This lift-out tray holds a stack of microplates, 127.76 x 85.48 mm (±0.5) and up to 44 mm high, in a centrifuge bucket; it catches spills, is wiped with ethanol and autoclaved at 121 °C, and 4,000 are needed a year. From the middle of the bucket's floor, the room inside is 170 x 106 mm with 6 mm bend radii at the foot, and two hollows 150 x 34 mm and 7 mm deep, with sides 35° from level, run lengthwise 27 mm either side of the middle. The long rims are 19 mm high, each with two upright tabs 13 mm from mid-length that are 3 mm wide at the tip and must not catch the tray, while 22 mm pin heads stand 41 mm up at the middle of each end, reaching in to 82 mm; at speed the plates press down with 13.2 kN, and fingers must reach their long sides.

Plates pressing with 13.2 kN need support everywhere, yet a solid block would sink in moulding. So the tray is moulded in PP-GF30 with a 2.3 mm floor on a grid of 1.3 mm ribs, which reach down into the bucket's hollows. About 1,900 mm² of rib carries the load at 7 MPa.

The nest is 128.5 x 86.3 mm at its floor, leaving the largest plate 0.12 mm a side. Its walls lean out by 0.5° for draft, and a 0.2 mm root radius lets the plate lie flat. Scoops 94 mm wide at the top open the long sides to fingers. They stop 5 mm above the nest's floor, which is still below the bucket's rims, so at rest the tray holds 128.5 x 86.3 x 5 mm = 55 ml, less some 15 ml that the foot and wells of a plate take up. That leaves about 40 ml for a spill, and a full 96-well plate can lose about 35 ml; scoops that ended 0.5 mm above the floor would keep only 5.5 ml.

The outside is a second wall, 158 x 105 mm, cored from below. Three small ribs inside it at each tab leave gaps of 2.7 mm, too narrow for the 3 mm tip. Four sloping end lugs centre the tray with 0.4 mm of play at each end; set 20 mm off the middle, they pass the pin heads. Shallow panels are sunk in the long walls.

CAD program (build123d, mm):

```python
"""Tray. The sprue is drilled off, which leaves a dimple in the floor."""

from math import radians, tan
from build123d import *

LEAD_IN = 0.5
BUCKET_L = 178
BUCKET_W = 114
SHEET_T = 4
BEND_R = 6
TAB_X = 13
BEAD_Y, BEAD_L, BEAD_W, BEAD_H, BEAD_SLOPE, BEAD_R = 27, 150, 34, 7, 35, 8  # the beads, or hollows, pressed down in the bucket's floor
TRAY_L, TRAY_W, TRAY_H, TRAY_R, DRAFT = 158, 105, 53, 5, 0.5
NEST_L, NEST_W, NEST_R, NEST_Z, NEST_ROOT_R = 128.5, 86.3, 1, 9, 0.2  # both radii stay clear of the largest plate
SCOOP_W, SCOOP_ANGLE, SCOOP_R, SCOOP_Z = 94, 27, 25, NEST_Z + 5  # the nest keeps a plate's spill below the scoops
PANEL_X, PANEL_W, PANEL_TOP, PANEL_DEPTH = 62, 18, 46, 0.5
SPRUE_MARK_D = 5
SPRUE_MARK_DEPTH = SPRUE_MARK_D / 2 / tan(radians(118 / 2))
WALL, SKIN, RIB_T, ROOT_R, CELLS = 2.3, 2.3, 1.3, 0.6, (12, 2)  # cored underside, whose cross ribs stand in the beads
LUG_X, LUG_Y, LUG_T, LUG_LEAD, LUG_H = BUCKET_L / 2 - SHEET_T - 0.4, 20, 1.8, 9, 15  # end lugs
FENDERS, FENDER_PITCH = 3, 4  # sloping ribs that keep each of the bucket's tabs out of the skirt
UP = (Align.CENTER, Align.CENTER, Align.MIN)
DOWN = (Align.CENTER, Align.CENTER, Align.MAX)
STANDING = (Align.CENTER, Align.MIN)


def floor_beads():
    """The part of the tray that fills the two hollows in the bucket's floor, hanging below the origin."""
    with BuildPart(mode=Mode.PRIVATE) as beads:
        Box(BUCKET_L, BUCKET_W, SHEET_T, align=UP)
        with BuildSketch(-Plane.XY), Locations((0, BEAD_Y), (0, -BEAD_Y)):
            SlotOverall(BEAD_L, BEAD_W)
        extrude(amount=BEAD_H, taper=90 - BEAD_SLOPE)
        fillet(beads.edges(Select.LAST).filter_by(Plane.XY), BEAD_R)
        split(bisect_by=Plane.XY, keep=Keep.BOTTOM)
    return beads.part


def scoop_outline():
    """The finger cut-out in the tray's long walls."""
    slope, top = tan(radians(SCOOP_ANGLE)), TRAY_H + 10
    low, high = SCOOP_W / 2 - (TRAY_H - SCOOP_Z) * slope, SCOOP_W / 2 + (top - TRAY_H) * slope
    with BuildSketch(mode=Mode.PRIVATE) as scoop:
        Polygon((-low, SCOOP_Z), (low, SCOOP_Z), (high, top), (-high, top), align=None)
        fillet(scoop.vertices().group_by(Axis.Y)[0], SCOOP_R)
    return scoop.sketch


def tray_room():
    """What is open from above: the nest with its lead-in and the scoops."""
    scoop = scoop_outline()
    with BuildPart(mode=Mode.PRIVATE) as room:
        with BuildSketch(Plane.XY.offset(NEST_Z)):
            RectangleRounded(NEST_L, NEST_W, NEST_R)
        extrude(amount=TRAY_H - NEST_Z - LEAD_IN, taper=-DRAFT)
        extrude(room.faces().sort_by(Axis.Z)[-1], 2 * LEAD_IN, taper=-45)
        fillet(room.faces().sort_by(Axis.Z)[0].edges(), NEST_ROOT_R)
        with BuildSketch(Plane.XZ):
            add(scoop)
        extrude(amount=TRAY_W, both=True)
    return room.part


def tray_block():
    """The tray's outside, with its draft."""
    with BuildPart(mode=Mode.PRIVATE) as block:
        with BuildSketch():
            RectangleRounded(TRAY_L, TRAY_W, TRAY_R)
        extrude(amount=TRAY_H, taper=DRAFT)
    return block.part


def tray_panels(reach=WALL):
    """The room of the two sunk panels in the front wall, from their floor outward."""
    floor = Plane((0, PANEL_DEPTH - TRAY_W / 2, 0), x_dir=(1, 0, 0), z_dir=(0, -1, tan(radians(DRAFT))))
    with BuildPart(mode=Mode.PRIVATE) as panels:
        with BuildSketch(floor), Locations((PANEL_X, 0), (-PANEL_X, 0)):
            Rectangle(PANEL_W, PANEL_TOP, align=STANDING)
        extrude(amount=reach, dir=(0, -1, 0))
    return panels.part


trimmed = True

block, beads, room, scoop, panels = tray_block(), floor_beads(), tray_room(), scoop_outline(), tray_panels()
lean, keel, lug_root = tan(radians(DRAFT)), Plane.XY.offset(-BEAD_H), (TRAY_L - WALL) / 2
outer_wall, nest_wall = WALL - BEAD_H * lean, WALL - (BEAD_H + NEST_Z) * lean
pitch_x, pitch_y = (NEST_L - RIB_T) / CELLS[0], (NEST_W - RIB_T) / CELLS[1]
with BuildPart() as hollow:  # between the nest's wall and the outer wall
    with BuildSketch(keel):
        RectangleRounded(TRAY_L - 2 * outer_wall, TRAY_W - 2 * outer_wall, TRAY_R - outer_wall)
    extrude(amount=BEAD_H + TRAY_H - SKIN, taper=DRAFT)
    with BuildSketch(keel):
        RectangleRounded(NEST_L + 2 * nest_wall, NEST_W + 2 * nest_wall, NEST_R + nest_wall)
    extrude(amount=BEAD_H + TRAY_H, taper=-DRAFT, mode=Mode.SUBTRACT)
    fillet(hollow.faces().sort_by(Axis.Z)[-1].edges(), ROOT_R)
    with BuildSketch(Plane.XZ):
        add(scoop)
        offset(amount=SKIN)
        with Locations((TAB_X, 0), (-TAB_X, 0)), GridLocations(FENDER_PITCH, 0, FENDERS, 1):
            Trapezoid(RIB_T, SCOOP_Z - 0.5, 90 + DRAFT, align=STANDING)  # up into the skin under the scoop
    extrude(amount=TRAY_W, both=True, mode=Mode.SUBTRACT)
with BuildPart() as cell:  # between the ribs under the floor
    with BuildSketch(keel):
        RectangleRounded(pitch_x - RIB_T, pitch_y - RIB_T, 2 * ROOT_R)
    extrude(amount=BEAD_H + NEST_Z - SKIN, taper=DRAFT)
    fillet(cell.faces().sort_by(Axis.Z)[-1].edges(), ROOT_R)
with BuildPart() as lugs:
    with BuildSketch(Plane.XZ):
        Polygon((lug_root, 0), (TRAY_L / 2, 0), (LUG_X, LUG_LEAD), (LUG_X - LUG_H * lean, LUG_H), (lug_root, LUG_H), align=None)
        mirror(about=Plane.YZ)
    extrude(amount=TRAY_W, both=True)
    with BuildSketch(Plane.YZ), Locations((LUG_Y, 0), (-LUG_Y, 0)):
        Trapezoid(LUG_T, LUG_H, 90 - DRAFT, align=STANDING)
    extrude(amount=TRAY_L, both=True, mode=Mode.INTERSECT)
with BuildPart() as tray:
    add([block, beads, lugs.part])
    add([room, hollow.part], mode=Mode.SUBTRACT)
    with GridLocations(pitch_x, pitch_y, *CELLS):
        add(cell.part, mode=Mode.SUBTRACT)
    with BuildSketch(Plane.YZ), Locations((TRAY_W / 2, 0), (-TRAY_W / 2, 0)):  # lead-in, and room for the bucket's bends
        RegularPolygon(BEND_R, 4)
    extrude(amount=TRAY_L, both=True, mode=Mode.SUBTRACT)
    with PolarLocations(0, 2):
        add(panels, mode=Mode.SUBTRACT)
    if trimmed:
        with Locations((0, 0, NEST_Z)):
            Cone(0, SPRUE_MARK_D / 2, SPRUE_MARK_DEPTH, align=DOWN, mode=Mode.SUBTRACT)

result = tray.part
```
